A camera head turns on a servo at the top of a mast. This piece stands between the servo's output and the block that carries the head. One is needed.

Heights are from the top face of the servo's case, on the pan axis.
- Output horn: 46 mm diameter, top at 6, with four M5 threads on a 34 mm circle, the first at 45°.
- The servo's own screws: four heads 4 mm high on a 92 mm circle. They stand still while this piece turns.
- Head block: 44 × 64 mm, underside at 24, with four holes in line with the horn's threads. The same screws pass through block and piece.
- The housing below is 110 mm across; stay within it.
- Load: about 15 N m of tilting from the overhanging cameras, 15 N m of torque at most.
- Dusty rooms.

The horn is smaller than the block it has to carry: 46 mm against a block whose corners lie 39 mm from the axis. A disc of 92 mm diameter supports the whole block and roofs the horn and the opening round it against falling dust.

The gap from horn to block fixes the thickness at 18 mm. A solid disc of 6061 that size weighs π/4 × 92² × 18 × 2.7 × 10⁻⁶ = 0.32 kg, so pockets aren't worth a set-up on one piece. It is turned from bar and drilled on the mill.

Its underside passes 2 mm above the servo's screw heads. Four plain 5.5 mm holes let the long M5 screws clamp block and disc to the horn together. The edges have a 1 mm chamfer.

The part in FreeCAD (millimetres):

```python
"""Pan disc; z = 0 is its underside, 6 mm above the top face of the servo's case."""

import math

import FreeCAD as App
import Part
from FreeCAD import Vector

M5_CLEAR = 5.5
PAN_DISC = (92, 18)  # diameter, height
HORN_BOLTS = (4, 34, 45)  # count, circle, first


def polar(r, angle):
    return r * math.cos(math.radians(angle)), r * math.sin(math.radians(angle))


def ring(bolts, z=0):
    """The centres of a bolt circle about Z."""
    count, circle, first = bolts
    return [Vector(*polar(circle / 2, first + 360 * k / count), z) for k in range(count)]


def clear(spots, d, depth):
    """Clearance holes."""
    return [Part.makeCylinder(d / 2, depth, p) for p in spots]


disc = Part.makeCylinder(PAN_DISC[0] / 2, PAN_DISC[1])
rims = [e for e in disc.Edges if isinstance(e.Curve, Part.Circle)]
disc = disc.makeChamfer(1, rims)
disc = disc.cut(clear(ring(HORN_BOLTS), M5_CLEAR, PAN_DISC[1]))

result = disc
Part.show(result)
```
